Behind a sharpener's stone, 114.3 mm across, scissors and small blades need a narrow support that can be set at bevels of 15 to 40 degrees, with its edge within 3.2 mm of the stone. It tilts on an M5 bolt between two links, inner faces 36 mm apart, with a tube 14 mm across and 31.9 mm long on the bolt between them. The links end in an 8 mm radius round the bolt and swing to set the gap. Nothing but the support's front edge may come near the stone. Expect 50 N at that edge, and water. The yearly number is 20,000.

Narrow and simply shaped, this rest can be one stamping: 2 mm mild steel with two ears folded down to the bolt, painted against the wet. That avoids a casting and its machining.

It is 36 mm wide, to fit between the links, and the ears leave 32 mm inside for the tube. The bends have a 2 mm inner radius, one thickness.

The flat nose reaches 30 mm ahead of the bolt, while the ears stop at 6.5 mm, so the nose meets the stone first. Reliefs, 2.5 mm long, part the ears' bends from the flat nose. The section there is 28 mm wide; 50 N at the edge, 23.5 mm away, bends it at about 63 MPa, which mild steel bears.

The face lies 11 mm above the bolt. Its underside, at 9 mm, clears the tube by 2 mm. The links stand beside the rest, and their ends stay 3 mm below the face.

The model, in FreeCAD:

```python
"""Rear rest. A flat plate with two ears bent down to the bolt, which lies along x; the stone is toward +y."""

import FreeCAD as App
import Part
from FreeCAD import Vector

BOLT_HOLE = 5.3
REAR_LUG = 36
REAR_RISE = 11
REAR_T, REAR_NOSE, REAR_CORNER = 2, 30, 2.5
REAR_TAIL, REAR_EAR, REAR_DROP, BEND_RELIEF = 8, 6.5, 7.5, 2.5  # the ears stay back, so that the nose reaches the stone first
EAR_R = 6


def edges_at(shape, *middles):
    """The straight edges of a shape that have their middles at the given points."""
    return [e for e in shape.Edges if any(e.CenterOfMass.isEqual(m, 1e-4) for m in middles)]


ear_middle = (REAR_EAR - REAR_TAIL) / 2

inside_x = REAR_LUG / 2 - REAR_T
inside_top = REAR_RISE - REAR_T
inside = Part.makeBox(
    2 * inside_x, REAR_TAIL + REAR_EAR, REAR_DROP + inside_top, Vector(-inside_x, -REAR_TAIL, -REAR_DROP)
)
inside = inside.makeFillet(
    REAR_T,
    edges_at(inside, Vector(-inside_x, ear_middle, inside_top), Vector(inside_x, ear_middle, inside_top)),
)
bolt = Part.makeCylinder(BOLT_HOLE / 2, 2 * REAR_LUG, Vector(-REAR_LUG, 0, 0), Vector(1, 0, 0))

rest = Part.makeBox(
    REAR_LUG, REAR_TAIL + REAR_EAR, REAR_DROP + REAR_RISE, Vector(-REAR_LUG / 2, -REAR_TAIL, -REAR_DROP)
)
rest = rest.makeFillet(
    EAR_R,
    edges_at(rest, Vector(0, -REAR_TAIL, -REAR_DROP), Vector(0, REAR_EAR, -REAR_DROP)),
)
rest = rest.makeFillet(
    2 * REAR_T,
    edges_at(rest, Vector(-REAR_LUG / 2, ear_middle, REAR_RISE), Vector(REAR_LUG / 2, ear_middle, REAR_RISE)),
)
rest = rest.cut(inside).cut(bolt)

plate = Part.makeBox(
    REAR_LUG,
    REAR_NOSE - REAR_EAR - BEND_RELIEF,
    REAR_T,
    Vector(-REAR_LUG / 2, REAR_EAR + BEND_RELIEF, REAR_RISE - REAR_T),
)
plate = plate.makeFillet(
    REAR_CORNER,
    edges_at(
        plate,
        Vector(-REAR_LUG / 2, REAR_NOSE, REAR_RISE - REAR_T / 2),
        Vector(REAR_LUG / 2, REAR_NOSE, REAR_RISE - REAR_T / 2),
    ),
)
neck = Part.makeBox(
    REAR_LUG - 4 * REAR_T, REAR_NOSE, REAR_T, Vector(-REAR_LUG / 2 + 2 * REAR_T, 0, REAR_RISE - REAR_T)
)

result = rest.fuse(plate.fuse(neck)).removeSplitter()
Part.show(result)
```
